- Job: front frame of a mirror monitor. It holds the glass, shows as much of it as it can and closes the housing.
- Datum: X 0 at the middle, Y 0 at the housing's lower edge, Z 0 at the glass's front; mm.
- Glass: 244 x 99.5 x 2, from Y 9.5 up; corner radii 22 below and 21 above, end arcs 212. Foam tape 0.5 thick bonds its front; foam behind pushes it forward with 20 N.
- Rear shell: meets this part at Z -5.5, 249.4 x 104.9 from Y 6.8, which is 0.3 inside this part's rim, with a chin 184 wide down to Y 0. Its tongue reaches Z -2.7, with outer faces at Y 2.15 and 109.85.
- Barbs on the tongue: 8 wide, 0.85 proud, holding face at Z -4.3; at X ±32 and ±80 below, ±32 and ±87 above.
- Infrared receiver: 3 diameter, behind (-85.5, 5.3), front at Z -0.8.
- -20 to 80 C; 30,000 a year.

The glass nearly fills the frame, so there is no room for screws beside it. The shell's barbs snap into eight through windows, 9.4 x 1.8 mm, which side slides form in the mould. The glass's 20 N puts only 2.5 N on each.

I mould it in ABS with 2 mm walls and 1.5 degrees of draft outside. The lip covers 3.2 mm of the glass's edge, enough for the tape, and is bevelled toward the driver so that it hides little at an angle.

Eight small ribs centre the pane, with 0.25 mm of play above and below and 0.5 mm at the ends. The ends need more: at -20 C the plastic closes in by 122 mm x 81e-6 x 40 K = 0.4 mm.

The rim has a 2.5 mm radius and the chin's edge 1 mm. A 2 mm hole in the chin lets the remote control's light in.

CAD program (CadQuery, mm):

```python
"""Bezel."""

from math import asin, cos, pi, radians, sin, tan
import cadquery as cq

HEAD_L, HEAD_H, RIM_Y = 250, 112, 6.5
LOW_R, END_R, TOP_R = 25, 215, 24
FRONT = 2.4
SEAM = -5.5
RIM_W, RIM_R, RIM_CREST, LIP_EDGE = 6.2, 2.5, 3, 1.1
CHIN_L, CHIN_H, CHIN_R, CHIN_FRONT, CHIN_EDGE = 184, 30, 6, 1.2, 1
EYE_AT, EYE_D = (-85.5, 5.3), 2
WALL = 2
SKIN_DRAFT = 1.5
CATCH_W = 8
CATCH_H = 1.8
CATCH_Z = -4.3
CATCH_SIDES = (WALL, (-80, -32, 32, 80)), (HEAD_H - WALL, (-87, -32, 32, 87))  # the bezel's inner wall and the catches along it
TAPE, GLASS_T, GLASS_INSET = 0.5, 2, 3  # the tape takes 0.6 of thermal slip at each end
PILOT_RIB_D, PILOT_XS, PILOT_LEANS, GLASS_PLAY, GLASS_END_PLAY = 2, (55, 96), (2, 13), 0.25, 0.5  # ribs that centre the glass


def polar(center, r, angle):
    """The point at an angle (in radians) on a circle."""
    return center[0] + r * cos(angle), center[1] + r * sin(angle)


def post(x, y, d, z0, z1, draft):
    """A round post of diameter d at z0 that narrows toward z1."""
    h = abs(z1 - z0)
    return cq.Solid.makeCone(d / 2, d / 2 - h * tan(radians(draft)), h, cq.Vector(x, y, z0), cq.Vector(0, 0, z1 - z0))


def outline(inset, z):
    """The mirror's outline at z: straight above and below, three tangent arcs at each end."""
    low, end = (HEAD_L / 2 - LOW_R, RIM_Y + LOW_R), (HEAD_L / 2 - END_R, RIM_Y + LOW_R)
    lean = asin((HEAD_H - TOP_R - low[1]) / (END_R - TOP_R))
    top = polar(end, END_R - TOP_R, lean)
    right = [polar(low, LOW_R - inset, a) for a in (-pi / 2, -pi / 4, 0)]
    right += [polar(end, END_R - inset, a) for a in (lean / 2, lean)]
    right += [polar(top, TOP_R - inset, a) for a in ((lean + pi / 2) / 2, pi / 2)]
    left = [(-x, y) for x, y in reversed(right)]
    sketch = cq.Workplane("XY", origin=(0, 0, z)).moveTo(*left[-1])
    for half in (right, left):
        sketch = sketch.lineTo(*half[0])
        for i in (1, 3, 5):
            sketch = sketch.threePointArc(half[i], half[i + 1])
    return sketch.close()


def slab(inset, z0, z1, draft):
    """The outline at z0, narrowing toward z1."""
    return outline(inset, z0).extrude(z1 - z0, taper=draft)


def chin(inset, z0, z1, draft):
    """The chin's outline at z0, narrowing toward z1; its upper part lies inside the mirror's."""
    profile = cq.Sketch().rect(CHIN_L - 2 * inset, CHIN_H - 2 * inset).vertices().fillet(CHIN_R - inset).reset()
    return cq.Workplane("XY", origin=(0, CHIN_H / 2, z0)).placeSketch(profile).extrude(z1 - z0, taper=draft)


def bezel_room():
    return slab(WALL, SEAM, TAPE, SKIN_DRAFT).union(chin(WALL, SEAM, CHIN_FRONT - WALL, SKIN_DRAFT))


def on_ends(lean, inset):
    """A place on each end of the outline, so many degrees up its long arc."""
    x, y = polar((HEAD_L / 2 - END_R, RIM_Y + LOW_R), END_R - inset, radians(lean))
    return [(-x, y), (x, y)]


side, end = (GLASS_INSET - play - PILOT_RIB_D / 2 for play in (GLASS_PLAY, GLASS_END_PLAY))
pilots = [(way * x, y) for x, y in zip(PILOT_XS, (HEAD_H - side, RIM_Y + side)) for way in (-1, 1)]
pilots += [place for lean in PILOT_LEANS for place in on_ends(lean, end)]

bezel = slab(0, SEAM, FRONT, SKIN_DRAFT).faces(">Z").edges().fillet(RIM_R)
jowl = chin(0, SEAM, CHIN_FRONT, SKIN_DRAFT).faces(">Z").edges().fillet(CHIN_EDGE)
bezel = bezel.union(jowl).cut(bezel_room())

# bevelled opening
sections = [outline(inset, z).val() for z, inset in ((TAPE, RIM_W), (LIP_EDGE, RIM_W), (FRONT, RIM_CREST))]
bezel = bezel.cut(cq.Workplane(obj=cq.Solid.makeLoft(sections, True)))

eye = cq.Workplane("XY", origin=(0, 0, SEAM)).center(*EYE_AT).circle(EYE_D / 2).extrude(FRONT - SEAM)
bezel = bezel.cut(eye)

for x, y in pilots:
    rib = post(x, y, PILOT_RIB_D, TAPE, 0.2 - GLASS_T, SKIN_DRAFT)
    bezel = bezel.union(cq.Workplane(obj=rib))

# windows for the catches
windows = (
    cq.Workplane("XY", origin=(0, 0, CATCH_Z + CATCH_H / 2))
    .pushPoints([(x, y) for y, xs in CATCH_SIDES for x in xs])
    .box(CATCH_W + 1.4, 3 * WALL, CATCH_H)
)
bezel = bezel.cut(windows)

result = bezel
```
